Datum: the mouth plane of the next link's socket, z = 0, with z running into the joint.

- Job: carries torque from a robot joint's gear to the next arm link.
- Gear's output ring: Ø84.96, face at z = 8, sixteen M4 threads on Ø77.
- Next link's socket: bore Ø98, 11.5 deep toward -z. Ten radial M4 countersunk screws come in at z = -5.5, every 36° from 18°; the first stands at 22°.
- Lip seal: runs on Ø104 between z = 1.3 and 4.8.
- Cable tube: Ø16.98 outside and Ø15.2 inside, on the axis, starting at z = 1.2 and running toward +z. Cables pass through it.
- Room: housing bore Ø110; fixed screw heads on Ø102 begin at z = 17.
- Load: 112 N·m continuous, 150 N·m peak, and tilting moments of the same order.
- Grease inside, disinfectant outside.
- 150 needed a year.

Everything here is round and must share one axis, so the flange is turned in two set-ups and then drilled. An 8 mm plate joins ring and socket. Its rim rises 2.5 mm further to form a Ø85 recess that centres the gear's ring, and its outside is the Ø104 seal land. Bare, that land would have about 150 HB, and a rubber lip wants about 30 HRC, near 290 HB: it would wear a groove and let grease out and disinfectant in. So the land is hard anodised 0.04 mm thick, which gives it about 350 HV against the 300 HV of 30 HRC, and polished to Ra 0.4. Half of the layer grows outward, so the land is turned to Ø103.96 and is Ø104 when finished. The other fits and the radial threads are masked.

Sixteen M4 screws at 3 kN each, with a friction of 0.15, hold 16 x 3,000 x 0.15 x 0.0385 = 277 N·m, well over the peak. Their heads lie inside the hollow spigot. With 7 mm heads on Ø77 they reach Ø84, so the spigot is bored to 85.

That leaves a spigot wall of 6.5 mm, Ø97.96 outside, for the ten radial threads. The short threads are why the part is 7075-T6. At the peak each radial screw carries 150 / 0.049 / 10 = 306 N. The screw that stands 4° off pitch lets the link go on one way only. A Ø17 seat takes the cable tube.

CAD program (build123d, mm):

```python
"""Large output flange."""

from functools import cache
from math import cos, radians, sin, tan
from types import SimpleNamespace as Sizes
from build123d import *

CLEAR = {3: 3.4, 4: 4.5, 5: 5.5, 6: 6.6, 8: 9.0}
PILOT_PLAY = 0.04
ODD_SCREW = 4  # one screw round each socket stands so many degrees off pitch, so that a joint fits one way only
LARGE = Sizes(
    name="Large", d=118, top=136, edge=10, rim=(126, 92), disc_d=76, neck_z=66, neck_x=72, neck_d=115, blend=7, band=11,
    socket=98, radial=(4, 10, 14), wall=4, window=(28, 84, 108), post_r=50.5, post_top=88, cap_seat=110,
    # the drive
    spigot_bore=85, seal_d=104, plate=8, out_d=85, out_screws=(4, 16, 77, 16), gear_d=110, gear=(21, 39), gear_screws=(4, 12, 102, 35), gear_start=15,
    spline_d=62, wave=(10, 22), adapter=44, hub_d=46, bearing=(25, 37, 7), ring_d=28.8, front_bearing=33, seat=48, ledge=58, can_d=92, stator_d=85,
    stack_from=47, stator_end=70, gap_d=52, rotor_bore=30, rear_bearing=76, can_end=86, brake=(70, 15, 3), standoff=(40, 22), encoder=(46, 32),
    shaft_bore=18.5, tube=(17, 15.2), tube_bearing=(23, 19, 4), tube_seal=(23, 3), board_d=88, board_bore=20, plug_r=30, lead=2.2, phase=2.2, lead_hole=6.5, rated=112, peak=150)
SMALL = Sizes(
    name="Small", d=76, top=105, edge=8, rim=(95, 77), disc_d=48, neck_z=48, neck_x=52, neck_d=73.5, blend=5, band=8,
    socket=62, radial=(3, 6, 10), wall=3.5, window=(20, 56, 72), post_r=31.2, post_top=73, cap_seat=95,
    # the drive
    spigot_bore=51, seal_d=65, plate=5, out_d=50, out_screws=(3, 8, 44, 10), gear_d=70, gear=(14, 28), gear_screws=(3, 8, 64, 25), gear_start=0,
    spline_d=35, wave=(7, 15), adapter=31, hub_d=30, bearing=(17, 26, 5), ring_d=19.9, front_bearing=23, seat=34, ledge=42, can_d=56, stator_d=50,
    stack_from=36, stator_end=52, gap_d=30, rotor_bore=22, rear_bearing=57, can_end=65, brake=(37, 12, 2.5), standoff=(22.5, 20), encoder=(30, 20),
    shaft_bore=11, tube=(10, 8.2), tube_bearing=(15, 11.8, 4), tube_seal=(14, 3), board_d=53, board_bore=12, plug_r=19, lead=3, phase=1, lead_hole=4.5, rated=10, peak=28)
JOINT = {"Large": LARGE, "Small": SMALL}


def polar(r, angle):
    return r * cos(radians(angle)), r * sin(radians(angle))


def outline(points):
    """A face through (x, y) corners; a third number rounds a corner, or chamfers it if negative."""
    corners, edges = [], []
    for before, at, after in zip(points[-1:] + points[:-1], points, points[1:] + points[:1]):
        p, size = Vector(*at[:2]), at[2] if len(at) > 2 else 0
        a, b = (Vector(*before[:2]) - p).normalized(), (Vector(*after[:2]) - p).normalized()
        half_angle = radians(a.get_angle(b)) / 2
        back = size / tan(half_angle) if size > 0 else -size
        crown = p + (a + b).normalized() * (size / sin(half_angle) - size) if size > 0 else None
        corners.append((p + a * back, crown, p + b * back))
    for (start, crown, end), (following, _, _) in zip(corners, corners[1:] + corners[:1]):
        if (end - start).length > 1e-6:
            edges.append(Edge.make_line(start, end) if crown is None else Edge.make_three_point_arc(start, crown, end))
        if (following - end).length > 1e-6:
            edges.append(Edge.make_line(end, following))
    face = Face(Wire(edges))
    return face if face.normal_at().Z > 0 else -face


def half(points):
    """The half section (radius, z) of a turned piece."""
    return Plane.XZ * outline(points)


def bore(points):
    """Cuts a round hole of that half section at each active location, against its z."""
    add(Solid.revolve(half([(0, points[0][1]), *points]), 360, Axis.Z), mode=Mode.SUBTRACT)


def drill_point(d, depth):
    return [(d / 2, -depth), (0, -depth - d / 2 / tan(radians(59)))]


def drilled(d, depth, blind=False):
    bore([(d / 2, 0), *(drill_point(d, depth) if blind else [(d / 2, -depth), (0, -depth)])])


def facing(at, normal):
    """A place whose z points along the normal."""
    return Location(Plane(at, z_dir=normal))


def circle_of(d, count, z, normal=1, start=0):
    return [facing((*polar(d / 2, start + 360 * k / count), z), (0, 0, normal)) for k in range(count)]


def radially(d, angles, z):
    return [facing((*polar(d / 2, a), z), (*polar(1, a), 0)) for a in angles]


def radial_angles(j):
    return [360 * (k + 0.5) / j.radial[1] + ODD_SCREW * (k == 0) for k in range(j.radial[1])]


@cache
def make_output_flange(size):
    """Screwed to the rigid ring; its spigot carries the next link. The seal's land is hard anodised 0.04 thick and polished, and is drawn as finished."""
    j = JOINT[size]
    d, count, circle, _ = j.out_screws
    spigot, seat, lip, end = (j.socket - PILOT_PLAY) / 2, j.tube[0] / 2, j.plate + 2.5, 0.5 - j.band
    with BuildPart() as flange:
        revolve(half([(j.tube[1] / 2, 0, -0.5), (j.spigot_bore / 2, 0), (j.spigot_bore / 2, end), (spigot, end, -0.6), (spigot, 0), (j.seal_d / 2, 0, -0.5), (j.seal_d / 2, lip, -0.5),
                      (j.out_d / 2, lip, -0.5), (j.out_d / 2, j.plate), (seat, j.plate, -0.3), (seat, 1.2), (j.tube[1] / 2, 1.2)]), Axis.Z)
        with Locations(*circle_of(circle, count, 0, -1)):
            drilled(CLEAR[d], j.plate)
        with Locations(*radially(j.socket, radial_angles(j), -j.band / 2)):
            drilled(j.radial[0], (j.socket - j.spigot_bore) / 2 + 0.3)
    return flange.part


result = make_output_flange('Large')
```
